This plate is the backbone of a cheap 10-inch quadcopter frame: four arms hang under it and a circuit-board bay stands on it. From the frame's centre (x right, y to the tail, mm), M3 arm screws come up from below at (±26.5, ±23.1) and (±15.25, ±15.25), where boards above leave no room to hold a loose nut. Deck posts stand at (±16.2, -82), (±16.2, -32), (±18.8, 34.5) and (±12.8, 91.7), each on an M3 screw from below; M2 boards sit on 20 mm squares centred at y = 0 and y = 41, leads pass through at the centre, between the arms' tips, and a strap passes through near the nose. Each arm presses up with about 175 N near the plate's side, a nose knock brings 100 N lengthwise, bare boards must not short on it, and 10,000 are needed a year.

The plate has to be flat, insulating, light and cheap, so it is routed from 2.5 mm phenolic laminate in one set-up.

The eight arm-screw holes are 4.2 mm, for press nuts. Their collars sit on top, so the screws pull them in and everything tightens from below. Posts and the leads get 3.2 mm holes and boards 2.2 mm.

The outline follows the load. It is about 69 mm wide where the arms press, and narrows to about 38 mm at the nose and 26 mm ahead of the tail posts. Overall it is 185 mm long.

A nose window and two tail windows save just over 1 g. Beside the nose window and the outer strap slots, 8.6 mm of width remains: 100 / (8.6 x 2.5) = 4.7 MPa on average in a nose knock, to which bending adds if the knock lands above the plate. The rims beside the tail windows are 1.7 mm wide, with a 5 mm spine between the windows. They are the plate's most fragile place.

CAD program (build123d, mm):

```python
"""Main plate."""

import math
from build123d import *

PLATE_T = 2.5
M3_CLEAR = 3.2
M2_CLEAR = 2.2
NUT_HOLE = 4.2                      # shank of an M3 press nut
SLOT_W = 3.2
MOTOR_X, MOTOR_Y = 166, 134
ARM_ANGLE = 38.5
ROOT_BOLT = -178.2
STACK = 30.5                        # 30.5 x 30.5 M3 flight controller
MINI_STACK = 20                     # 20 x 20 M2 boards
VIDEO_Y = 41                        # 20 x 20 M2 video transmitter
NOSE_POST = (16.2, -82)
FRONT_POST = (16.2, -32)
REAR_POST = (18.8, 34.5)
TAIL_POST = (12.8, 91.7)
NOSE_EDGE = [(8.5, -82, 3), (14, -86.4, 2), (17, -86.4, 2), (20, -83.5, 2)]
WAIST = [(32.8, -28.5, 2), (34.5, -19, 2), (24, -9, 3), (24, 9, 3), (34.5, 19, 2), (32.8, 28.5, 2)]
MAIN_EDGE = [*NOSE_EDGE, (19.2, -77, 10), (19.2, -33, 2), *WAIST, (25, 32, 3), (20.5, 46, 4), (13, 57, 4), (13, 75.5, 3),
             (19.7, 82, 2), (19.7, 96, 4), (15, 99.5, 4), (8, 97, 3), (4, 92.5, 2)]
NOSE_WINDOW = [(5.5, -60, 3), (11.7, -57, 3), (11.7, -51, 3)]
TAIL_WINDOW = [(2.5, 62, 2), (11.3, 62, 3), (11.3, 73.5, 3), (2.5, 73.5, 2)]              # the right one of a pair, whole outline
MAIN_SLOTS = [(15.4, -66, -42), (4, -45.5, -34)]
ARM_PLANE = Plane((MOTOR_X, MOTOR_Y, 0), x_dir=(math.cos(math.radians(ARM_ANGLE)), math.sin(math.radians(ARM_ANGLE)), 0), z_dir=(0, 0, 1))


def on_frame(x, y):
    """A point of the rear right arm, in the frame's plan."""
    return tuple(ARM_PLANE.from_local_coords((x, y, 0)))[:2]


def pair(x, y):
    return [(x, y), (-x, y)]


def four(x, y):
    return pair(x, y) + pair(x, -y)


def both_sides(half):
    """A whole outline from its right half."""
    return [*half, *[(-x, *rest) for x, *rest in reversed(half) if x]]


def left_one(corners):
    return [(-x, *rest) for x, *rest in corners]


def rounded(corners):
    """The face inside corners (x, y, radius)."""
    with BuildSketch(mode=Mode.PRIVATE) as sketch:
        with BuildLine():
            Polyline([corner[:2] for corner in corners], close=True)
        make_face()
        for x, y, radius in corners:
            if radius:
                fillet(sketch.vertices().sort_by_distance((x, y, 0))[0], radius)
    face = sketch.face()
    return face if face.normal_at().Z > 0 else -face


ROOT_BOLTS = four(*on_frame(ROOT_BOLT, 0))
STACK_BOLTS = four(STACK / 2, STACK / 2)
MINI_HOLES = four(MINI_STACK / 2, MINI_STACK / 2)
VIDEO_HOLES = [(x, VIDEO_Y + y) for x, y in MINI_HOLES]
OPEN_POSTS = pair(*NOSE_POST) + pair(*REAR_POST) + pair(*TAIL_POST)
POSTS = OPEN_POSTS + pair(*FRONT_POST)


def strap_slots(x, start, end):
    with BuildSketch(mode=Mode.PRIVATE) as slots:
        with Locations(*pair(x, (start + end) / 2)):
            SlotOverall(end - start, SLOT_W, rotation=90)
    return slots.sketch


with BuildPart() as plate:
    with BuildSketch():
        add(rounded(both_sides(MAIN_EDGE)))
        for window in (both_sides(NOSE_WINDOW), TAIL_WINDOW, left_one(TAIL_WINDOW)):
            add(rounded(window), mode=Mode.SUBTRACT)
        for slot in MAIN_SLOTS:
            add(strap_slots(*slot), mode=Mode.SUBTRACT)
    extrude(amount=PLATE_T)
    with Locations(*ROOT_BOLTS, *STACK_BOLTS):
        Hole(NUT_HOLE / 2)
    with Locations(*POSTS, (0, 0)):
        Hole(M3_CLEAR / 2)
    with Locations(*MINI_HOLES, *VIDEO_HOLES):
        Hole(M2_CLEAR / 2)

result = plate.part
```
